This cover closes a servo's gear train against dust and hosing, and also bolts the servo to its bracket. Heights are from the servo's base, x from the case centre. Its rim ends 0.05 mm above the case's shoulder at 23.8 mm, round a 38.2 × 18.2 mm spigot with a 0.6 mm seal. It sits on four corner posts at 26.3 mm, with M2 screws at ±17.6, ±7.6 mm and a 2 × 0.5 mm O-ring under each head. The bracket face is at 28.8 mm, with 4.5 mm holes on 49.4 × 10 mm. At x = 10 it holds a 6 × 10 × 2.5 mm bearing from 36.7 mm up and seals the 6 mm shaft above; the spline ends at 44.6 mm and needs 3.5 mm clear. Inside turn a 17.6 mm wheel at x = 10, up to 33.7 mm, and 15.5 mm wheels at x = −1.5, up to 36.4 mm, and x = −10.7, up to 27.8 mm. A 16 mm wheel also turns at x = −1.5, up to 26.5 mm, and the wheel at x = −10.7 carries a 9.8 mm drum, up to 32.1 mm, and a 4.1 mm pinion, up to 36.4 mm. Two 1.5 mm pin tips at x = −1.5 and −10.7 need guiding, in pressed-in brass bushes 2.6 mm across and 2.1 mm long. A 2 mm stop pin, 6.4 mm from the output axis and reaching 35.7 mm, must be halted 90° either side of +x. Stall is 2.8 N·m, with 297 N on the bearing when a 20 mm horn takes it; 3,000 a year.

The cover locates a bearing and two pins as well as keeping water out, so I mill it from 6061-T6 and anodise it. All those seats open downward and can be cut from the same side, which protects their spacing.

The gear room follows the wheels. Round the output wheel it leaves 0.3 mm of air and a 0.9 mm wall. Above that wheel a half-round pocket gives the stop pin its travel, and its straight side halts the pin at 90° each way.

The bearing seat is 10.01 mm, a slip fit. Over it, a 7.65 mm gland squeezes a 1 mm O-ring by a sixth. The top ends at 40.9 mm and leaves 3.7 mm of spline clear. At the rim, the seal's rebate leaves only 0.45 mm of wall, and 0.28 mm at the lip, so that edge needs care in handling.

Stall torque puts 2.8 / 0.0494 = 57 N on each lug. A 20 mm horn also pulls sideways with 140 N, which brings the lug at the output end to 57 + 140 × 34.7 / 49.4 = 155 N. That pull acts some 14 mm above the bracket face and twists the lugs; even if one took it all, 140 × 14 / (0.31 × 20 × 2.5²) = 51 MPa of shear is only a third of the 276 / √3 = 159 MPa at which 6061-T6 yields in shear. They are 2.5 mm thick with a sloping rib, and their holes open to the ends.

The part in CadQuery (millimetres):

```python
"""Top cover."""

from math import acos, cos, degrees, radians, sin, sqrt, tan
import cadquery as cq

CASE_L, CASE_W, CASE_R = 40, 20, 1.5
SHOULDER_Z = 23.8
DECK_Z = 25.2
POST_Z = 26.3
SPIGOT_IN = 0.9
SPIGOT_R = 1.2
EDGE = 0.15
SCREW_X = 17.6
SCREW_Y = 7.6
FIT = 0.05
LEAD_IN = 0.3
RAMP = 30
REBATE_W = 0.45
REBATE_H = 1
RIM_GAP = 0.05  # the cover seats round its screws, so its rim stands clear
CLEAR_D = 2.2
HEAD_SEAT_D = 4
RING_SEAT_D = 3.2
RING_SEAT_H = 0.4
OUTPUT_X, LAST_CENTRES, CENTRES = 10, 11.5, 9.2
CENTRE_X = OUTPUT_X - LAST_CENTRES
END_X = CENTRE_X - CENTRES
FLANGE_T = 0.3
SLEEVE_D, SLEEVE_L = 2.6, 2.1  # the cover's bushes, which the teeth of wheel 3 clear sideways
PINION_1_L = 3.1
WHEEL_2_Z = 26.8
DRUM_H = 5.3
PINION_2_L = 5.8
DRUM_ROOF = 1.5
WHEEL_3_Z = 34
WEB_T = 1.8
GEAR_1_Z = DECK_Z + FLANGE_T + FIT
PINION_2_Z = WHEEL_2_Z + DRUM_H - DRUM_ROOF
PINION_3_Z = GEAR_1_Z + PINION_1_L + FIT
PINION_3_L = WHEEL_3_Z + WEB_T - PINION_3_Z
BEARING_Z = 36.7
UPPER_D, UPPER_WIDTH = 10, 2.5  # MR106, static rating 218 N: at 2.45 N m, 65 N from the teeth and 195 N from a 20 mm horn, at the lasting torque a third of that
END_FLOAT = 0.1
BEARING_FIT = 0.01  # play of the bearing in its seat
STOP_D = 2
SEAT_D = UPPER_D + BEARING_FIT
POCKET_R = 1.6
LUG_SPAN, LUG_Z, LUG_T, LUG_HOLE_D, LUG_HOLE_X, LUG_HOLE_Y, LUG_SLOT = 54.2, 28.8, 2.5, 4.5, 24.7, 5, 2.6
RIB_W, RIB_H = 1.4, 1.6  # on each lug
COVER_Z, HUMP_Z, HUMP_W, SLOPE_X, SLOPE_DROP, COVER_EDGE = 37.8, 39.4, 16, -12.7, 1, 0.4
NOSE_D, NOSE_Z, CROWN_D, TOP_Z = 13.4, 40.2, 10.8, 40.9
ROOM_Z, OUTPUT_ROOM_R, WHEEL_ROOM_R, PINION_ROOM_R = 34.1, 9.1, 8.2, 3.2
STOP_ROOM_Z, CEILING_Z, PAD_D, PAD_Z = 36, 36.9, 5, 36.1
GLAND_D, GLAND_H, GLAND_EDGE, SHAFT_HOLE_D = 7.65, 1.1, 0.3, 6.2  # squeezes the shaft's O-ring by a sixth
COVER_SEAT_Z = 35.3
RIM_Z = SHOULDER_Z + RIM_GAP
GLAND_Z = BEARING_Z + UPPER_WIDTH + END_FLOAT
CORNERS = [(sx * SCREW_X, sy * SCREW_Y) for sx in (-1, 1) for sy in (-1, 1)]
LUG_HOLES = [(sx * LUG_HOLE_X, sy * LUG_HOLE_Y) for sx in (-1, 1) for sy in (-1, 1)]
SLEEVES = [(CENTRE_X, PINION_3_Z + PINION_3_L + END_FLOAT), (END_X, PINION_2_Z + PINION_2_L + END_FLOAT)]
RAMP_W = LEAD_IN * tan(radians(RAMP))


def level(z):
    return cq.Workplane("XY", origin=(0, 0, z))


def polar(x, r, angle):
    return x + r * cos(radians(angle)), r * sin(radians(angle))


def rounded_rect(length, width, r):
    return cq.Sketch().rect(length, width).vertices().fillet(r)


def spigot_outline(grown=0):
    return rounded_rect(CASE_L - 2 * (SPIGOT_IN - grown), CASE_W - 2 * (SPIGOT_IN - grown), SPIGOT_R + grown)


def cylinder(x, d, z, top):
    return level(z).center(x, 0).circle(d / 2).extrude(top - z)


def cone(x, d, z, edge):
    return cq.Solid.makeCone(d / 2 + edge, d / 2, edge, pnt=cq.Vector(x, 0, z))


def gear_room():
    slope = degrees(acos((WHEEL_ROOM_R - OUTPUT_ROOM_R) / (OUTPUT_X - END_X)))
    return (
        level(RIM_Z)
        .moveTo(*polar(OUTPUT_X, OUTPUT_ROOM_R, -slope))
        .threePointArc((OUTPUT_X + OUTPUT_ROOM_R, 0), polar(OUTPUT_X, OUTPUT_ROOM_R, slope))
        .lineTo(*polar(END_X, WHEEL_ROOM_R, slope))
        .threePointArc((END_X - WHEEL_ROOM_R, 0), polar(END_X, WHEEL_ROOM_R, -slope))
        .close()
        .extrude(ROOM_Z - RIM_Z)
    )


def stop_room():
    """The stop pin swings in this half round, and meets its straight side at each end of the travel."""
    side_x = OUTPUT_X - STOP_D / 2
    side_y = sqrt(WHEEL_ROOM_R**2 - (STOP_D / 2) ** 2)
    return (
        level(RIM_Z)
        .moveTo(side_x, -side_y)
        .threePointArc((OUTPUT_X + WHEEL_ROOM_R, 0), (side_x, side_y))
        .close()
        .extrude(STOP_ROOM_Z - RIM_Z)
        .edges("|Z")
        .fillet(POCKET_R)
    )


def lugs():
    return (
        level(LUG_Z)
        .placeSketch(rounded_rect(LUG_SPAN, CASE_W, CASE_R))
        .extrude(LUG_T)
        .cut(level(LUG_Z).pushPoints(LUG_HOLES).circle(LUG_HOLE_D / 2).extrude(LUG_T))
        .cut(level(LUG_Z).rarray(LUG_SPAN, 2 * LUG_HOLE_Y, 2, 2).rect(LUG_HOLE_D, LUG_SLOT).extrude(LUG_T))
    )


def ribs():
    z = LUG_Z + LUG_T
    return (
        level(z)
        .rect(CASE_L, HUMP_W)
        .extrude(RIB_H)
        .union(level(z).rect(LUG_SPAN, RIB_W).extrude(RIB_H))
        .edges("|Z")
        .edges(cq.selectors.BoxSelector((-LUG_HOLE_X, -RIB_W, z), (LUG_HOLE_X, RIB_W, z + RIB_H)))
        .fillet(POCKET_R)
    )


cover = (
    level(RIM_Z)
    .placeSketch(rounded_rect(CASE_L, CASE_W, CASE_R))
    .extrude(COVER_Z - RIM_Z)
    .faces(">Z")
    .edges()
    .chamfer(EDGE)
)
hump = (
    level(COVER_Z)
    .center((OUTPUT_X + END_X) / 2, 0)
    .slot2D(OUTPUT_X - END_X + HUMP_W, HUMP_W)
    .extrude(HUMP_Z - COVER_Z)
    .faces(">Z")
    .edges()
    .chamfer(COVER_EDGE)
)
cover = cover.union(hump)
for d, top in ((NOSE_D, NOSE_Z), (CROWN_D, TOP_Z)):
    cover = cover.union(cylinder(OUTPUT_X, d, HUMP_Z, top).faces(">Z").edges().chamfer(COVER_EDGE))
slope = (
    cq.Workplane("XZ")
    .polyline([(SLOPE_X, HUMP_Z), (END_X - HUMP_W / 2, HUMP_Z), (END_X - HUMP_W / 2, HUMP_Z - SLOPE_DROP)])
    .close()
    .extrude(HUMP_W / 2, both=True)
)
cover = cover.cut(slope)

# Lugs and their ribs
cover = cover.union(lugs()).union(ribs())
rib_slope = (
    cq.Workplane("XZ", origin=(0, 0, LUG_Z + LUG_T))
    .polyline([(LUG_SPAN / 2, 0), (LUG_SPAN / 2, RIB_H), (CASE_L / 2, RIB_H)])
    .close()
    .extrude(CASE_W / 2, both=True)
)
cover = cover.cut(rib_slope).cut(rib_slope.mirror("YZ"))

# Mouth, seal rebate with its lead-in, and gear rooms
for outline, top in ((spigot_outline(FIT), POST_Z), (spigot_outline(REBATE_W), SHOULDER_Z + REBATE_H)):
    cover = cover.cut(level(RIM_Z).placeSketch(outline).extrude(top - RIM_Z))
cover = cover.cut(gear_room()).cut(stop_room())
for x, r in ((CENTRE_X, WHEEL_ROOM_R), (END_X, PINION_ROOM_R)):
    cover = cover.cut(cylinder(x, 2 * r, RIM_Z, CEILING_Z))
cover = cover.cut(level(RIM_Z).placeSketch(spigot_outline(REBATE_W + RAMP_W)).extrude(LEAD_IN, taper=RAMP))
cover = cover.union(cylinder(CENTRE_X, PAD_D, PAD_Z, CEILING_Z))

# Seats of bearing, O-ring and bushes
for x, d, top in (
    (OUTPUT_X, SEAT_D + 2 * LEAD_IN, CEILING_Z - LEAD_IN),
    (OUTPUT_X, SEAT_D, GLAND_Z),
    (OUTPUT_X, GLAND_D, GLAND_Z + GLAND_H),
    (OUTPUT_X, SHAFT_HOLE_D, TOP_Z),
    *[(x, SLEEVE_D, z + SLEEVE_L) for x, z in SLEEVES],
):
    cover = cover.cut(cylinder(x, d, ROOM_Z, top))
for x, d, mouth, edge in (
    (OUTPUT_X, SEAT_D, CEILING_Z - LEAD_IN, LEAD_IN),
    (CENTRE_X, SLEEVE_D, PAD_Z, LEAD_IN),
    (END_X, SLEEVE_D, CEILING_Z, LEAD_IN),
    (OUTPUT_X, GLAND_D, GLAND_Z, GLAND_EDGE),
):
    cover = cover.cut(cq.Workplane(obj=cone(x, d, mouth, edge)))
for d, floor in ((HEAD_SEAT_D, COVER_SEAT_Z), (RING_SEAT_D, COVER_SEAT_Z - RING_SEAT_H), (CLEAR_D, POST_Z)):
    cover = cover.cut(level(floor).pushPoints(CORNERS).circle(d / 2).extrude(TOP_Z - floor))

result = cover
```
